A wall lamp with a wooden base needs a hidden piece that is fixed to the wall first and carries the base and the mains connections. Positions are from the base's centre.
- Two screws of up to 4.2 mm, 30 above and 30 below centre, hold it to the wall box, or to plugs where there is no box; the fitter must be able to level the lamp by a few degrees.
- Two M4 studs point forward, 32 left and right.
- It lies in a round recess 97 across. Wooden bosses, 14 wide round the studs, bear on it 1.5 from the wall.
- The house cable comes from a box 68 across, through a grommet made for a 16 hole.
- It carries a terminal block, 23 × 16, on two M3 studs 8 apart, and an M4 earth stud.
- Keep the block clear of the arm's end at the centre and of a switch below it.
- The lamp can tip it with 4.3 N m.
- Dry room; 2,000 a year.

One flat disc does every job here, so I laser-cut it from 1.5 galvanised steel, which needs no paint in a dry room. At 96 across it has 0.5 of room all round in the recess.

The wall screws get level slots, 12 × 4.5. Each slot lets its screw shift 3.9 either way at 30 from the centre, but the slots are straight and leave a 4.2 screw only 0.15 of play above and below. As 30 × (1 − cos 5.7°) = 0.15, the lamp turns about 5.7 degrees before the screws bind. One way, the upper screw's head meets the terminal block at about 5. If the disc tips on its lower edge, the upper screw alone sees 4,300 / 78 = 55 N.

The cable hole sits up and to the right, and its far edge is 28.5 from the centre, inside the box's 34 radius. The block goes up and to the left, above the wooden boss, and the earth stud low on the right. All five studs are self-clinching, so the back stays flush with the wall. Their 4 and 3 mm holes are reamed after the laser, because the clinch depends on their size.

The part in FreeCAD (millimetres):

```python
"""Bracket."""

import FreeCAD as App
import Part
from FreeCAD import Vector

STUD_PITCH = 64
STUDS = [(-STUD_PITCH / 2, 0), (STUD_PITCH / 2, 0)]
BRACKET_D, BRACKET_T, CABLE_HOLE, CABLE_AT = 96, 1.5, 16, (15, 14)
BOX_PITCH, SLOT_L, SLOT_W = 60, 12, 4.5
WALL_SCREWS = [(0, -BOX_PITCH / 2), (0, BOX_PITCH / 2)]
BLOCK_AT = (-18, 21)
POLE_PITCH = 8
BLOCK_STUDS, EARTH_STUD = [(BLOCK_AT[0] + side * POLE_PITCH / 2, BLOCK_AT[1]) for side in (-1, 1)], (20, -19)
M3 = 3
M4 = 4


def hole(at, diameter):
    return Part.makeCylinder(diameter / 2, BRACKET_T, Vector(*at, 0))


def slot(at):
    x, y = at
    r = SLOT_W / 2
    half = SLOT_L / 2 - r
    a, b = Vector(x - half, y - r, 0), Vector(x + half, y - r, 0)
    c, d = Vector(x + half, y + r, 0), Vector(x - half, y + r, 0)
    outline = Part.Wire([
        Part.LineSegment(a, b).toShape(),
        Part.Arc(b, Vector(x + SLOT_L / 2, y, 0), c).toShape(),
        Part.LineSegment(c, d).toShape(),
        Part.Arc(d, Vector(x - SLOT_L / 2, y, 0), a).toShape(),
    ])
    return Part.Face(outline).extrude(Vector(0, 0, BRACKET_T))


cutouts = [hole(CABLE_AT, CABLE_HOLE)]
cutouts += [slot(at) for at in WALL_SCREWS]
cutouts += [hole(at, M4) for at in [*STUDS, EARTH_STUD]]
cutouts += [hole(at, M3) for at in BLOCK_STUDS]

bracket = Part.makeCylinder(BRACKET_D / 2, BRACKET_T).cut(cutouts)

result = bracket
Part.show(result)
```
